Each leg of a standing display robot is a 30 × 30 × 3 mm steel tube that leans 20° from the vertical, sideways and inward toward the hips. Design the piece that joins it to the foot, so that the foot can come off and covers can slide up the leg.

Measure along the leg's centre line from where it meets the floor. The tube ends at 51 mm. It has 6.6 mm cross holes, front to back, at 64 and 89 mm. Below is a level steel flange, 80 mm square, with its top 39 mm above the floor and M8 screws on a 60 mm square that need a key from above. A leg cover's collar comes down to 135 mm.

A push on the robot's shoulder brings 70 N·m fore and aft to each ankle, besides 235 N of weight. It is used indoors. Eight a year.

70 N·m through a joint that must come apart calls for a socket with a long overlap. Stock square tube of 40 × 40 × 4 mm in S235 is 32 mm inside, so the 30 mm leg enters with 2 mm to spare. It is sawn with a 20° mitre to stand on the level flange, where it is welded.

It ends at 120 mm, which gives 69 mm of overlap and stays clear of the cover's collar. The 2 mm gap must not be pulled shut by bending the walls. So the near wall has 11 mm holes that let the M6 heads through, and the far wall has 6.6 mm holes. The bolts then clamp the leg flat against the far wall.

If the leg pries about its lower end, the upper bolt takes 70,000 × 38 / (38² + 13²) = 1.65 kN. The socket itself sees about 16 MPa at the holes.

The model, in build123d:

```python
"""Ankle socket. Stock tube, 2 mm wider inside than the post. The bolts' heads pass the near wall, and clamp the post to the far one.
Z runs up the leg from the floor. The origin is on the socket's own centre line, 1 mm from the leg's, toward the bolts' heads."""

from build123d import *

CLEAR = {2: 2.3, 2.2: 2.5, 2.9: 3.3, 3: 3.4, 3.5: 4, 4: 4.5, 4.8: 5.3, 5: 5.5, 6: 6.6, 8: 9}  # clearance holes
TREAD_T = 8
SOLE_T = 25
SOLE_TOP = TREAD_T + SOLE_T
LEG_X, LEG_SPLAY = 400, 20
TUBE, TUBE_WALL, TUBE_R = 30, 3, 4  # all square tube of the skeleton but the ankle sockets
SOCKET = 40
SOCKET_WALL = 4
SOCKET_R = 8
SOCKET_TOP = 120
ANKLE_BOLTS, HEAD_WAY = (64, 89), 11
FLANGE_T = 6


def at(point, way=(0, 0, 1), x=None):
    """A place whose z points along way; a screw's shank points against it."""
    return Plane(origin=point, x_dir=x, z_dir=way).location


def rod(places, d, low, high, mode=Mode.ADD):
    """A round boss at each place, from low to high along its z."""
    with Locations(*[place * Pos(0, 0, (low + high) / 2) for place in places]):
        Cylinder(d / 2, high - low, mode=mode)


def drill(places, d, depth, above=0):
    rod(places, d, -depth, above, Mode.SUBTRACT)


def slab(sketch, low, high, mode=Mode.ADD):
    """Extrudes a sketch that lies on XY."""
    extrude(Pos(0, 0, low) * sketch, high - low, dir=(0, 0, 1), mode=mode)


def plate(length, width, radius=5):
    with BuildSketch() as sketch:
        RectangleRounded(length, width, radius)
    return sketch.sketch


def square_tube(low, high, size=TUBE, wall=TUBE_WALL, radius=TUBE_R):
    slab(plate(size, size, radius), low, high)
    slab(plate(size - 2 * wall, size - 2 * wall, radius - wall), low, high, Mode.SUBTRACT)


LEG = Pos(LEG_X, 0, 0) * Rot(0, -LEG_SPLAY, 0)
ANKLE_Z = SOLE_TOP + FLANGE_T
ANKLE_CROSS = [at((0, -TUBE / 2, s), (0, -1, 0)) for s in ANKLE_BOLTS]


def level(z):
    """A level plane in the leg's frame."""
    return Plane(LEG.inverse() * Pos(0, 0, z))


with BuildPart() as piece:
    square_tube(0, SOCKET_TOP, SOCKET, SOCKET_WALL, SOCKET_R)
    split(bisect_by=level(ANKLE_Z), keep=Keep.TOP)
    drill(ANKLE_CROSS, CLEAR[6], SOCKET)
    drill(ANKLE_CROSS, HEAD_WAY, 0, SOCKET)

result = piece.part
```
